Fingers must be kept out of a moving rack that runs between two parallel arms. Please design the lid above it. Datum is the pinion shaft, x forward, y across.

The arms' flat tops lie at y = 70 to 130 on each side. M5 inserts are set in them at x = -550 and -170, y = 100, with heads 1 mm proud. Behind, a hydraulic valve rises out of the gap and ends at x = -607. Lower down, its 12 mm spindle reaches on to x = -577, with its axis 17 mm below the inserts' heads. A fixed 60 mm cylinder lies along the gap and ends at x = -540, with its axis 72 mm below them. Beside it a guide bar 15 mm thick lies against each arm's inner face, from x = -577 forward and 40 to 104 mm below the heads. Underneath, a sheet screwed to the arms closes the gap from x = -580 forward, 122 mm below the heads. In front, two upright plates start at x = -123 and stand above the arms, with their inner faces at y = ±65. Between them a steel plate begins at x = -56, its top level with the inserts' heads.

The rack's tail comes back to x = -516; everything from there to that plate is to be covered. The lid may be leaned on by hand and comes off for greasing. Indoors, 20 a year.

All the supports lie in one plane, so the lid is flat but for a flange at its back edge: 1.5 mm S235, laser-cut, bent once and zinc plated. Hands lift it off regularly, so the edges are broken on both faces.

The main part runs from x = -574 to -140 and is 236 mm wide. It starts 33 mm in front of the valve, stops 17 mm short of the upright plates and overlaps each arm by 48 mm.

From there a tongue 126 mm wide passes between the plates, with 2 mm of room on each side. It ends at x = -45 and so rests on the steel plate by 11 mm, which closes the gap above the pinion.

Four 5.5 mm holes match the inserts. Thin sheet is enough: when someone leans on it, it gives 1 mm and then lies on the arms' edges.

Behind the lid the gap is open, and the rack's tail comes within 58 mm of the lid's edge, so under a plain edge a finger would reach it. The back edge is therefore bent down between the arms, 136 mm wide and 70 mm deep. From 38 mm down the flange narrows to 106 mm, which leaves 2 mm to each guide bar, and a round cut-out clears the cylinder by 3 mm. The lid still lifts straight off.

The flange stands 3 mm in front of the valve's spindle. Further back it would need a slot for the spindle, and between spindle and cylinder that slot would leave a hole 18 mm wide and 19 mm high, enough for a finger.

The flange closes the gap only down to the cylinder's middle, and under the cylinder there are 20 mm of room for a finger. So the designer of the sheet underneath is asked for a flange too, bent up from that sheet's back edge at x = -580, 136 mm wide and 48 mm high, with a slot from above that clears the cylinder by 3 mm. The two flanges then end 4 mm apart in height and less than 6 mm apart along x, too little for a finger. Until that sheet has its flange, a finger can still reach the rack from under the cylinder.

The model, in CadQuery:

```python
"""Rack cover."""

import cadquery as cq

SIDES = (-1, 1)  # near, far
CLEAR = {3: 3.4, 4: 4.5, 5: 5.5, 6: 6.6, 8: 9, 10: 11, 12: 13.5}
TWIN_Y = 100  # middle of each arm
COVER_T, COVER_X, COVER_W, COVER_SCREWS = 1.5, (-574, -140), 236, (-550, -170)
COVER_TONGUE = (-45, 126)  # its end over the steel plate and its width
FLANGE_W, FLANGE_H, BEND_R, RELIEF = 136, 70, 1.5, (2, 5)  # keeps fingers out at the back; reliefs beside the bend: wide, long
FLANGE_STEP = (106, 38)  # its width between the guide bars, and how far down that begins
CYLINDER_D, CYLINDER_DOWN, CYLINDER_PLAY = 60, 72, 3  # its axis is measured down from the lid's underside

(back, front), (end, narrow) = COVER_X, COVER_TONGUE
half = [(back, COVER_W / 2), (front, COVER_W / 2), (front, narrow / 2), (end, narrow / 2)]

cover = (
    cq.Workplane("XY")
    .polyline([(x, -y) for x, y in half] + half[::-1])
    .close()
    .extrude(COVER_T)
    .edges("|Z")
    .fillet(5)
    .cut(cq.Workplane("XY").box(2 * RELIEF[1], FLANGE_W + 2 * RELIEF[0], 4 * COVER_T).translate((back, 0, 0)))  # room for the bend
    .faces(">Z")
    .workplane(origin=(0, 0, 0))
    .pushPoints([(x, k * TWIN_Y) for x in COVER_SCREWS for k in SIDES])
    .hole(CLEAR[5])
)

outer_r = BEND_R + COVER_T
flange = (
    cq.Workplane("XZ")
    .moveTo(back, -FLANGE_H)
    .lineTo(back, -BEND_R)
    .tangentArcPoint((outer_r, outer_r))
    .lineTo(back + 2 * RELIEF[1], COVER_T)
    .lineTo(back + 2 * RELIEF[1], 0)
    .lineTo(back + outer_r, 0)
    .tangentArcPoint((-BEND_R, -BEND_R))
    .lineTo(back + COVER_T, -FLANGE_H)
    .close()
    .extrude(FLANGE_W / 2, both=True)
)

# what the flange leaves free for the cylinder and the guide bars
free = (
    cq.Workplane("YZ", origin=(back - COVER_T, 0, 0))
    .pushPoints([(0, -CYLINDER_DOWN)])
    .circle(CYLINDER_D / 2 + CYLINDER_PLAY)
    .pushPoints([(k * FLANGE_W / 2, -FLANGE_H) for k in SIDES])
    .rect(FLANGE_W - FLANGE_STEP[0], 2 * (FLANGE_H - FLANGE_STEP[1]))
    .extrude(3 * COVER_T)
)

result = (
    cover.union(flange)
    .cut(free)
    .edges("|X")
    .filter(lambda e: e.Center().z < 1 - FLANGE_STEP[1])
    .fillet(3)
)
```
